- The first bone of a prosthetic middle finger, 42 mm between its joints. Datum: the knuckle's axis; x runs to the middle joint, z out of the back.
- Knuckle: a 2.5 mm pin through a housing 12 mm wide.
- Middle joint: a 2.5 mm pin through the next bone's lugs, 8.8 mm wide, with a 6.2 mm spring coil between them. The spring's leg presses up under this part's back.
- A 2 mm cross pin, 12.5 mm from the knuckle and 24° below x, closes the finger with up to 520 N. If the back is struck, the finger must fold 17° further without moving that pin. The pin sits in a rocker 5.2 mm wide, which turns on the knuckle pin and hangs out below this part.
- Two struts run inside from the housing to the next bone, their outer faces 7.8 mm apart.
- The nearest finger is 19.8 mm away, so stay under 18 mm wide.
- 1,000 a year; bare hands touch it.

Struts, spring and cross pin must all work inside a smooth finger, so the part is a curved shell round a channel. Moulding its wax round a slide and casting it in A356 forms both surfaces at once, and only the two pin holes are reamed.

The channel is 9.2 mm wide, 0.7 mm clear of each strut. At the knuckle it widens to 12.3 mm to straddle the housing. Outside, the root is 15.2 mm wide, which leaves cheeks of 1.45 mm there.

Just beyond the housing the struts rise into the window in the back, so it is as wide as the channel. A window 8 mm wide would be only 0.1 mm clear of each strut, while the part can shift (12.3 - 12) / 2 = 0.15 mm on the housing, so the struts could rub.

The cross pin runs in an arc slot in each cheek, 2.4 mm wide. It pushes on the slot's lower end to close the finger; a blow lets the segment run on by 17° before the other end meets the pin. The cheeks are about 2.5 mm thick at the slots, of which the rounded edges leave the pin 2.2 mm, so it presses with 520 / (2 × 2.2 × 2) = 59 N/mm².

Both joint pins are pressed into the cheeks through a lead-in.

Sharp edges on the cheeks, window and slots won't do for bare hands. The castings are tumbled before reaming, until the outer edges are rounded by about 0.3 mm; the model shows them before that.

The model, in FreeCAD:

```python
"""Long inner segment."""

import math

import FreeCAD as App
import Part
from FreeCAD import Vector

YIELD_RANGE = 17
TIGHT = 0.02
PIN = 2
MAIN_PIN = 2.5
LEAD_IN = 0.25  # chamfer at the mouth of a hole into which a pin is pressed
FINGERS = {"index": (84.5, -28.8, 4, -2, 38, "long"), "middle": (88.5, -9, 5.5, 0, 42, "long"), "ring": (84, 12, 5, 3, 38, "long"), "little": (79, 31.3, 2, 5, 35, "short")}
DRIVE_PIN = (12.5, -24)
CHEEK_GAP = 12.3
CHANNEL_W = 9.2
EAR_R = 3
WINDOW_W, WINDOW_END, CHEEK_R, CHEEK_END, CHANNEL_FLOOR = CHANNEL_W, 16.5, 5.3, 7.6, -5.8
SPRING_WIRE = 0.6
SPRING_D = 5.6
YIELD_SLOT = 2.4
GUIDE_PLAY = 0.03


def polar(r, degrees):
    return Vector(r * math.cos(math.radians(degrees)), r * math.sin(math.radians(degrees)), 0)


def outline(corners):
    """A flat face through corners (u, v) or (u, v, radius)."""
    edges, ends = [], []
    for before, here, after in zip(corners[-1:] + corners[:-1], corners, corners[1:] + corners[:1]):
        p, r = Vector(here[0], here[1], 0), here[2] if len(here) > 2 else 0
        if not r:
            ends.append((p, None, p))
            continue
        a = (Vector(before[0], before[1], 0) - p).normalize()
        b = (Vector(after[0], after[1], 0) - p).normalize()
        half = a.getAngle(b) / 2
        middle = p + (a + b).normalize() * (r / math.sin(half) - r)
        ends.append((p + a * (r / math.tan(half)), middle, p + b * (r / math.tan(half))))
    for (start, middle, end), following in zip(ends, ends[1:] + ends[:1]):
        if middle is not None:
            edges.append(Part.Arc(start, middle, end).toShape())
        if (following[0] - end).Length > 1e-6:
            edges.append(Part.makeLine(end, following[0]))
    return Part.Face(Part.Wire(edges))


def across(face, width):
    """A side profile (x, z), drawn across the given width."""
    side = face.rotated(Vector(0, 0, 0), Vector(1, 0, 0), 90)
    return side.translated(Vector(0, -width / 2, 0)).extrude(Vector(0, width, 0))


def upright(face, z0, z1):
    """A plan (x, y), drawn from z0 to z1."""
    return face.translated(Vector(0, 0, z0)).extrude(Vector(0, 0, z1 - z0))


def brick(x0, x1, y0, y1, z0, z1):
    return Part.makeBox(x1 - x0, y1 - y0, z1 - z0, Vector(x0, y0, z0))


def arc_slot(radius, start, sweep, width, pin):
    """A slot in which a pin goes through just this sweep."""
    inset = math.degrees(((width - pin) / 2 - GUIDE_PLAY) / radius)
    a, b = start + inset, start + sweep - inset
    middle = (a + b) / 2
    inner, outer = radius - width / 2, radius + width / 2
    arcs = [
        Part.Arc(polar(outer, a), polar(outer, middle), polar(outer, b)),
        Part.Arc(polar(outer, b), polar(radius, b) + polar(width / 2, b + 90), polar(inner, b)),
        Part.Arc(polar(inner, b), polar(inner, middle), polar(inner, a)),
        Part.Arc(polar(inner, a), polar(radius, a) + polar(width / 2, a - 90), polar(outer, a)),
    ]
    return Part.Face(Part.Wire([arc.toShape() for arc in arcs]))


def cross_hole(d, at, width=40):
    return Part.makeCylinder(d / 2, width, Vector(at[0], -width / 2, at[1]), Vector(0, 1, 0))


def pin_hole(d, at, face):
    """A reamed cross hole, with a lead-in in the face at y = face, from which its pin is pressed in."""
    lead_in = Part.makeCone(d / 2, d / 2 + LEAD_IN + 0.5, LEAD_IN + 0.5, Vector(at[0], face - LEAD_IN, at[1]), Vector(0, 1, 0))
    return cross_hole(d, at).fuse(lead_in)


def spline(points, first, last):
    """A cubic spline through points at parameters 0, 1, 2..., with first and last as its derivatives at the ends."""
    n = len(points) - 1
    parts, shares = [first], [0]
    for i in range(1, n):
        share = 1 / (4 - shares[-1])
        parts.append(((points[i + 1] - points[i - 1]) * 3 - parts[-1]) * share)
        shares.append(share)
    ways = [last]
    for part, share in zip(parts[::-1], shares[::-1]):
        ways.append(part - ways[-1] * share)
    ways = ways[::-1]
    poles = [points[0], points[0] + ways[0] * (1 / 3)]
    for i in range(1, n):
        poles.append((points[i] + ways[i] * (1 / 3)) * 2 - (points[i + 1] - ways[i + 1] * (1 / 3)))
    poles += [points[n] - ways[n] * (1 / 3), points[n]]
    curve = Part.BSplineCurve()
    curve.buildFromPolesMultsKnots(poles, [4] + [1] * (n - 1) + [4], [float(k) for k in range(n + 1)], False, 3)
    return curve.toShape()


def section(x, y0, y1, z0, z1, n, mid):
    """The outline across X at x; n is 2 for an ellipse and more for a fuller one."""
    y, half, edges, count = (y0 + y1) / 2, (y1 - y0) / 2, [], 10
    for high in (z1 - mid, z0 - mid):
        fine = []
        for k in range(401):
            t = k * math.pi / 400
            rise = abs(math.sin(t)) ** (2 / n) if 0 < k < 400 else 0
            fine.append(Vector(x, y + half * math.copysign(abs(math.cos(t)) ** (2 / n), math.cos(t)), mid + high * rise))
        run = [0]
        for a, b in zip(fine, fine[1:]):
            run.append(run[-1] + (b - a).Length)
        points = [fine[0]]
        for k in range(1, count):
            s = run[-1] * k / count
            i = max(j for j in range(400) if run[j] <= s)
            points.append(fine[i] + (fine[i + 1] - fine[i]) * ((s - run[i]) / (run[i + 1] - run[i])))
        points.append(fine[-1])
        way = Vector(0, 0, math.copysign(run[-1] / count, high))
        edges.append(spline(points, way, way * -1))
    return Part.Wire(edges)


def even(rows, count):
    """Rows at even steps, on curves that pass through the given ones and never overshoot them."""
    steps = [math.hypot(b[0] - a[0], max(abs(v - u) for u, v in zip(a[1:5], b[1:5]))) for a, b in zip(rows, rows[1:])]
    rates = [[(v - u) / h for u, v in zip(a, b)] for a, b, h in zip(rows, rows[1:], steps)]
    slopes = [rates[0], *([2 * p * q / (p + q) if p * q > 0 else 0 for p, q in zip(a, b)] for a, b in zip(rates, rates[1:])), rates[-1]]
    out = []
    for i in range(count):
        s, k = i * sum(steps) / (count - 1), 0
        while k < len(steps) - 1 and s > steps[k]:
            s, k = s - steps[k], k + 1
        t, h = s / steps[k], steps[k]
        out.append([(1 + 2 * t) * (1 - t) ** 2 * a + t * (1 - t) ** 2 * h * p + t * t * (3 - 2 * t) * b + t * t * (t - 1) * h * q for a, b, p, q in zip(rows[k], rows[k + 1], slopes[k], slopes[k + 1])])
    return out


def body(rows, count=16):
    """A smooth solid along X through rows (x, y0, y1, z0, z1, n)."""
    rows = [(*r, (r[3] + r[4]) / 2) for r in rows]
    return Part.makeLoft([section(*r) for r in even(rows, count)], True, False, False, 8)


def inner_skin(length):
    return body([(-6, -7.6, 7.6, -8.5, 8.5, 3.8), (2, -7.6, 7.6, -9, 8.4, 3.8), (11, -7.4, 7.4, -9, 7.6, 3.3), (length - 16, -6.4, 6.4, -9, 5.9, 2.8), (length - 8, -6.7, 6.7, -9, 5.1, 2.9), (length + 4, -6.8, 6.8, -8, 5.4, 3.6)])


def inner_channel(length):
    """The room for housing, rocker, struts and spring; it narrows toward the middle joint."""
    ceiling = (SPRING_D + SPRING_WIRE) / 2
    room = brick(-30, CHEEK_END, -CHEEK_GAP / 2, CHEEK_GAP / 2, -15, 15)
    channel = across(outline([(0, -15), (WINDOW_END, -15), (WINDOW_END, CHANNEL_FLOOR), (length + 8, CHANNEL_FLOOR), (length + 8, ceiling), (length - 15, ceiling), (WINDOW_END, 3.6), (WINDOW_END - 2, 4.4), (0, 4.4)]), CHANNEL_W)
    window = upright(outline([(0, -WINDOW_W / 2), (WINDOW_END, -WINDOW_W / 2, 1), (WINDOW_END, WINDOW_W / 2, 1), (0, WINDOW_W / 2)]), 0, 15)
    return room.multiFuse([channel, window]).removeSplitter()


def inner_blank(length):
    side = [(-CHEEK_R, -CHEEK_R, CHEEK_R - 0.01), (CHEEK_END - 2, -CHEEK_R, 2), (CHEEK_END + 3.5, -12), (length - 15, -12), (length - 10.5, -4, 4), (length - 4, -EAR_R, 3), (length + EAR_R, -EAR_R, EAR_R - 0.01),
            (length + EAR_R, 2.6, 2.59), (length - 4.2, 2.6), (length - 5, 12), (CHEEK_END + 1, 12), (CHEEK_END - 0.2, CHEEK_R, 1), (-CHEEK_R, CHEEK_R, CHEEK_R - 0.01)]
    segment = inner_skin(length).common(across(outline(side), 30))
    segment = segment.cut(inner_channel(length))
    return segment.cut(across(arc_slot(*DRIVE_PIN, YIELD_RANGE, YIELD_SLOT, PIN + TIGHT), 30))  # lets a blow fold the finger, and stops the pin short of the struts


def inner_side(length, x):
    """How far the cheek stands out at a pivot."""
    inside = inner_skin(length).common(Part.makeLine(Vector(x, 0, 0), Vector(x, 20, 0)))
    return round(max(v.Y for v in inside.Vertexes), 2)


length = FINGERS["middle"][4]

segment = inner_blank(length)
for x in (0, length):
    segment = segment.cut(pin_hole(MAIN_PIN, (x, 0), inner_side(length, x)))

result = segment  # tumbling rounds the outer edges, sharp here, by about 0.3 mm
Part.show(result)
```
